The latch on an oven door's edge needs a base plate between the door and the latch's cover. It supports one end of the lever's pin and closes the cover's open back. It shows from the side, and should look dark. 400 a year.

Datum: the lever's pivot, on the door's edge; x forward, y up, z away from the door.

- Cover outline, to be matched: (-25.5, -34), (-8, -34), (6.5, -19.5), (6.5, 87.5), (-5, 104.5), (-25.5, 104.5); all but the rear corners rounded by 2.
- Inside of the cover's cheek: z 22.
- Two M5 screws at x -15, y -25.5 and 94.5; the latch is set 0.8 up or down on them.
- Pivot pin: 6 diameter. A 100 N pull on the latch is shared with the cover.
- Fixed strike: enters from behind between y -9 and 5.5. The lever's hook moves up just inside the back: as the lever swings by 30°, the hook's tail goes round the pivot at a radius of 24.2, from (-24, 3) to (-19.3, 14.6). The lever lies between z 2.3 and 21.7.

Support for a pin and a closed back can both come from one folded sheet. I use 2 mm mild steel S235, laser-cut, bent and blackened. Half of the 100 N on a 6 mm pin gives 50 / (6 × 2) = 4 MPa of bearing pressure, so strength isn't the issue.

The plate follows the cover's outline. Two tabs fold up along the rear edge to 21.5 mm, 0.5 short of the cover's cheek, so they close the back without holding the cover off its seat. Between them I leave y -14 to 13 open. The strike then has 5 mm below and 7.5 mm above, and still clears when the latch is moved by 0.8.

The strike alone would let the upper tab start at y 8, but the lever's hook needs more room. At y 8 its tail is at x -22.83, but at the lever's underside, z 2.3, the inside of the tab's bend would reach forward to x -22.55, so the hook would catch the end of the bend by 0.3 mm. The bend ends at x -21.5, and the tail is forward of that from y 11.1 up. So the upper tab starts at y 13, where the tail is at x -20.4 and clears the bend by 1.1 mm.

The screw holes are upright slots, 5.5 wide and 6.6 long, which give that adjustment and still hold the latch fore and aft. The pin's hole is 6.2, so it lines up easily with the bore in the cover.

The part in OpenSCAD (millimetres):

```openscad
// Latch base. The dark chassis: it lies on the door's edge, and its two tabs close the block's back above and below the strike.

$fn = 96;

PIVOT_D = 6;
LATCH_REAR = -25.5;
LATCH_FRONT = 6.5;
LATCH_FOOT = -34;
LATCH_TOP = 104.5;
LATCH_W = 25;
LATCH_OUTLINE = [
    [LATCH_REAR, LATCH_FOOT], [-8, LATCH_FOOT], [LATCH_FRONT, -19.5],
    [LATCH_FRONT, 87.5], [-5, LATCH_TOP], [LATCH_REAR, LATCH_TOP]
];
LATCH_FIXINGS = [[-15, -25.5], [-15, 94.5]];
LATCH_HOLE = 6.6;  // on its M5 screws the latch can be set 0.8 up or down
CHEEK_T = 3;
LATCH_BASE_T = 2;
CLEAR_M5 = 5.5;  // clearance hole
eps = 0.01;

// Points on an arc about c, from angle a0 to a1.
function arc(c, r, a0, a1, n = 24) =
    [for (i = [0:n]) let (a = a0 + (a1 - a0) * i / n) c + r * [cos(a), sin(a)]];

// The section of a sheet with one square bend, its outer faces on the axes.
module folded(high, t) {
    bend = [-2 * t, 2 * t];
    polygon(concat(
        [[-3 * t, 0]],
        arc(bend, 2 * t, 270, 360),
        [[0, high], [-t, high]],
        arc(bend, t, 360, 270),
        [[-3 * t, t]]
    ));
}

// A flange folded up along the y axis, its outer face on x = 0.
module flange(span, high, t) {
    rotate([90, 0, 0])
        linear_extrude(span, center = true)
            folded(high, t);
}

module latch_outline() {
    offset(r = 2) offset(delta = -2) polygon(LATCH_OUTLINE);
}

// A slot along y, by its overall length.
module slot(length, d) {
    hull()
        for (s = [-1, 1])
            translate([0, s * (length - d) / 2]) circle(d = d);
}

module base() {
    difference() {
        union() {
            linear_extrude(LATCH_BASE_T)
                difference() {
                    latch_outline();
                    translate([LATCH_REAR - 1, LATCH_FOOT - 1])
                        square([2 * LATCH_BASE_T + 1, LATCH_TOP - LATCH_FOOT + 2]);
                    for (p = LATCH_FIXINGS)
                        translate(p) slot(LATCH_HOLE, CLEAR_M5);
                }
            for (y = [[LATCH_FOOT + 5, -14], [13, LATCH_TOP - 5]])  // the upper tab's bend starts clear of the hook's tail
                translate([LATCH_REAR, (y[0] + y[1]) / 2, 0])
                    rotate([0, 0, 180])
                        flange(y[1] - y[0], LATCH_W - CHEEK_T - 0.5, LATCH_BASE_T);
        }
        translate([0, 0, -eps])
            cylinder(r = PIVOT_D / 2 + 0.1, h = LATCH_BASE_T + 2 * eps);
    }
}

base();
```
